Please design the housing that closes off a controller from below and from both sides. The electronics hang from a deck above, and a technician must be able to take the housing straight down without touching them.

It fits between two sheet-metal end plates, 246 mm apart. Each has four 3.4 mm holes for M3 screws, 68.5 mm either side of the middle, 6.5 and 66 mm above the housing's underside. Outside it has to line up with covers 150 mm wide, and it reaches up to 89 mm. The deck is 134 mm wide, with its underside 87 mm up. The widest thing below it is a circuit board, 130 mm across, 45 mm up. Cooling air flows from end to end, so the sides stay closed.

It is in plain view on a tool in a clean factory and gets the odd knock. 1,200 a year.

The section is the same from end to end, so the case is an extruded channel in 6063-T6, sawn to 246 mm. At 1,200 a year that is about 300 m of profile for one simple die. Bent sheet would need brackets for the screws.

The channel is 150 mm wide, 89 high and open on top, with 3 mm walls that take knocks. Four screw ports run along the inside. Each is a small block on the wall with a 2.5 mm bore, open on one side, so the die needs no floating core. The ends are tapped M3, 10 mm deep.

The ports reach in to 66 mm from the middle. The board's edge is at 65 mm, so the upper ports pass it with 1 mm to spare as the case comes down. Edges have a 1 mm radius, and the outside is painted.

CAD program (build123d, mm):

```python
"""Module case."""

from collections import namedtuple
from math import cos, radians, sin
from build123d import *

Holes = namedtuple("Holes", "kind d depth places along", defaults=[(0, 0, -1)])  # kind: drill, flat, ream, bore or tap
LEFT = (-1, 0, 0)
RIGHT = (1, 0, 0)
ON_FLOOR = (Align.CENTER, Align.CENTER, Align.MIN)
PIPE_8, PIPE_4, PIPE_38 = 9.73, 13.16, 16.66  # R1/8, R1/4 and R3/8 pipe threads, which taper and seal on PTFE tape: drawn parallel
PITCH = {3: 0.5, 4: 0.7, 5: 0.8, 6: 1, 8: 1.25, 20: 1.5, PIPE_8: 0.907, PIPE_4: 1.337, PIPE_38: 1.337}


def polar(r, angle, z=0):
    return (r * cos(radians(angle)), r * sin(radians(angle)), z)


CASE_H = 89
HALF = 75
SEAM_X = 15
END_X = 261
WALL = 3
INNER = HALF - WALL
PORTS = [(y, z) for y in (-68.5, 68.5) for z in (6.5, 66)]  # screw ports of the case
CASE_HOLES = [Holes("tap", 3, 10, [(x, y, z) for y, z in PORTS], way) for x, way in ((0, RIGHT), (END_X - SEAM_X, LEFT))]


def drill(table):
    """Cuts a table of holes in the part being built; a tap drill runs three pitches past its thread."""
    for row in table:
        with Locations(*[Plane(p, z_dir=row.along).location for p in row.places]):
            Cylinder(row.d / 2, row.depth, align=ON_FLOOR, mode=Mode.SUBTRACT)
            if row.kind == "tap":
                Cylinder(round(row.d - PITCH[row.d], 1) / 2, row.depth + 3 * PITCH[row.d], align=ON_FLOOR, mode=Mode.SUBTRACT)


def case_section():
    with BuildSketch() as section:
        Rectangle(2 * HALF, CASE_H, align=(Align.CENTER, Align.MIN))
        with Locations((0, WALL)):
            Rectangle(2 * INNER, CASE_H, align=(Align.CENTER, Align.MIN), mode=Mode.SUBTRACT)
        fillet(section.vertices(), 1)
        with Locations(*[Pos(y, z) * Rot(0, 0, 180 * (y > 0)) for y, z in PORTS]):
            with Locations((-1, 0)):
                RectangleRounded(7, 8, 1)
            Circle(1.25, mode=Mode.SUBTRACT)
            Polygon((0, 0), polar(5, -30)[:2], polar(5, 30)[:2], align=None, mode=Mode.SUBTRACT)
    return section.sketch


with BuildPart() as case:
    with BuildSketch(Plane.YZ):
        add(case_section())
    extrude(amount=END_X - SEAM_X)
    drill(CASE_HOLES)

result = case.part
```
